- Throws the light of a 12 V, 20 W halogen capsule forward from an underwater lamp.
- Datum: the ceramic socket's front face, 17 mm across, and the lamp's axis.
- Capsule: two pins 4 mm apart; its foot starts 1 mm above the socket; glass 9 mm across; filament 14.5 mm above the socket.
- The socket has two 2.5 mm screws, 12 mm apart, with 5 mm heads.
- Room: a closed dome, 50 mm across inside at 5 mm above the socket and 43.8 mm at 25 mm, narrowing further on.
- Dry, but hot beside the bulb. Users change the bulb from the front.
- 600 a year.

A bowl of revolution in thin, bright metal suits spinning: it needs one simple chuck, and 600 a year wouldn't repay press tools. Soft 1050 aluminium spins easily, polishes well and stands the heat. The sheet is 0.8 mm.

The bowl closely follows a parabola with a 6 mm focal length and its focus at the filament, 14.5 mm up. It runs from 10.2 to 20 mm radius and catches the light that leaves between 62° and 99° from the axis, about 31% of the total. The rim is about 41.4 mm across outside, about 1.2 mm clear of the dome.

Below the bowl, a nearly straight neck keeps 5 mm from the glass and leads to a flat floor that lies on the socket. The two socket screws hold it through 2.7 mm holes. The pins pass a 7 mm hole, and the capsule's foot stands 0.2 mm above the floor. The shape widens all the way up, so it comes off the chuck.

CAD program (CadQuery, mm):

```python
"""Reflector."""

import math

import cadquery as cq

CLEAR = {1.6: 1.8, 2: 2.2, 2.5: 2.7, 3: 3.4, 4: 4.5}
SOCKET_HOLES = [(-6, 0), (6, 0)]
BULB_SEAT, FILAMENT = 1, 13.5  # the bulb's foot above the socket, and its filament above the foot
REFLECTOR_T, REFLECTOR_HOLE, REFLECTOR_FLOOR_R, REFLECTOR_BEND, REFLECTOR_FOCUS = 0.8, 7, 9.6, 1.2, 6
REFLECTOR_BOWL = [(r, BULB_SEAT + FILAMENT - REFLECTOR_FOCUS + r * r / (4 * REFLECTOR_FOCUS)) for r in (10.2, 15.5, 20)]  # radius, height: a parabola round the filament


def reflector_line(offset=0):
    """The inside, as radius and height: the floor that lies on the socket, a neck round the bulb's pinch, and the bowl.

    An offset moves the line outwards, through the wall.
    """
    floor_end = cq.Vector(REFLECTOR_FLOOR_R, REFLECTOR_T)
    bowl = [cq.Vector(*p) for p in REFLECTOR_BOWL]
    arc = cq.Edge.makeThreePointArc(*bowl)
    bowl_center, bowl_r = arc.arcCenter(), arc.radius()

    neck = (bowl[0] - floor_end).normalized()
    down, out = cq.Vector(0, -1), cq.Vector(neck.y, -neck.x)

    # centre of the bend between floor and neck, inside the wall
    lower = floor_end + cq.Vector(-REFLECTOR_BEND * (1 + out.y) / out.x, REFLECTOR_BEND)

    # centre of the bend between neck and bowl, outside the wall
    side = floor_end + out * REFLECTOR_BEND
    d = side - bowl_center
    along = d.dot(neck)
    upper = side + neck * (-along - math.sqrt(along**2 - d.dot(d) + (bowl_r + REFLECTOR_BEND) ** 2))
    to_bowl = (bowl_center - upper).normalized()

    points = [cq.Vector(REFLECTOR_HOLE / 2, REFLECTOR_T - offset)]
    points += [lower + v.normalized() * (REFLECTOR_BEND + offset) for v in (down, down + out, out)]
    points += [upper + v.normalized() * (REFLECTOR_BEND - offset) for v in (out * -1, to_bowl - out, to_bowl)]
    points += [bowl_center + (p - bowl_center).normalized() * (bowl_r + offset) for p in bowl[1:]]
    return [(p.x, p.y) for p in points]


inside, outside = reflector_line(), reflector_line(REFLECTOR_T)

reflector = (
    cq.Workplane("XZ")
    .moveTo(*inside[0])
    .lineTo(*inside[1])
    .threePointArc(inside[2], inside[3])
    .lineTo(*inside[4])
    .threePointArc(inside[5], inside[6])
    .threePointArc(inside[7], inside[8])
    .lineTo(*outside[8])
    .threePointArc(outside[7], outside[6])
    .threePointArc(outside[5], outside[4])
    .lineTo(*outside[3])
    .threePointArc(outside[2], outside[1])
    .lineTo(*outside[0])
    .close()
    .revolve(360, (0, 0, 0), (0, 1, 0))
)
screw_holes = cq.Workplane("XY").pushPoints(SOCKET_HOLES).circle(CLEAR[2.5] / 2).extrude(REFLECTOR_T)

result = reflector.cut(screw_holes)
```
